This bolt locks the slope of a small tilting table. It passes through a washer (6.4 bore, 18 across, 1.6 thick) and a 7 mm slot in a 12 mm iron cheek, then into an M6 thread 11 mm deep in the housing behind. To hold the table against a cut it must pull at least 7 kN.

The user sets the slope by hand with a small peg, 7 mm across and 10 mm long on a 7 mm M5 stud, which screws into the side of your part. For cutting he locks it with a 13 mm ring spanner, with the peg still in place. The machine's table lies 19 mm below the bolt's axis and the peg must swing past it. Chips and cutting oil are everywhere. 1,500 a year.

Two tools share one head, so the head is a tall hexagon: 13 mm across flats and 12.5 high. The peg's M5 hole is centred 4 mm above the washer, so the 7 mm peg reaches up to 7.5, which leaves 5 mm of free hexagon for the ring spanner. The peg's tip swings at 6.5 + 10 = 16.5 mm, inside the 19 mm available.

The shank is 23 mm long: 13.6 through washer and cheek, and 9.4 in the housing's thread, about one and a half diameters in iron.

At 11 N m the bolt pulls about 8.3 kN, and over M6's 20.1 mm² that is 413 MPa. Mild steel would yield, so it is 42CrMo4, turned from hexagon bar, hardened and tempered. Nickel plating keeps off rust.

The model, in build123d:

```python
"""Clamp bolt."""

from build123d import *

PITCH = {3: 0.5, 4: 0.7, 5: 0.8, 6: 1, 10: 1, 14: 1}  # ISO metric threads
HEX_AF, HEX_H, CLAMP_L, CENTRE_D = 13, 12.5, 23, 4  # the lever sets the tilt; a ring spanner on the free end, at 11 N m, locks it for cutting
HEX_ROUND, HEX_EDGE = HEX_AF + 2.2, 1.2
LEVER_Z = 4
STUD_LEAD = 0.6
LEVER_THREAD = 8.3
UP = (Align.CENTER, Align.CENTER, Align.MIN)
CUT = Mode.SUBTRACT
LEVER = Plane((0, HEX_AF / 2, LEVER_Z), z_dir=(0, 1, 0))


def rod(d, z0, z1, mode=Mode.ADD):
    with Locations((0, 0, z0)):
        Cylinder(d / 2, z1 - z0, align=UP, mode=mode)


def tapped(d, depth):
    """A blind thread down from z = 0, with its core hole three pitches deeper."""
    rod(d, -depth, 0, CUT)
    rod(d - PITCH[d], -depth - 3 * PITCH[d], 0, CUT)


def rims(builder, *circles):
    """The round edges about the z axis, by diameter and height."""
    return [e for e in builder.edges().filter_by(GeomType.CIRCLE)
            if any(abs(2 * e.radius - d) + (e.arc_center - Vector(0, 0, z)).length < 1e-3 for d, z in circles)]


with BuildPart() as bolt:
    rod(HEX_ROUND, 0, HEX_H)
    chamfer(bolt.edges().filter_by(GeomType.CIRCLE), HEX_EDGE)
    with BuildSketch():
        RegularPolygon(HEX_AF / 2, 6, major_radius=False)
    extrude(amount=HEX_H, mode=Mode.INTERSECT)
    rod(6, -CLAMP_L, 0)
    chamfer(rims(bolt, (6, -CLAMP_L)), STUD_LEAD)
    with Locations((0, 0, HEX_H - CENTRE_D / 2)):
        Cone(0, CENTRE_D / 2, CENTRE_D / 2, align=UP, mode=CUT)
    with Locations(LEVER):
        tapped(5, LEVER_THREAD)

result = bolt.part
```
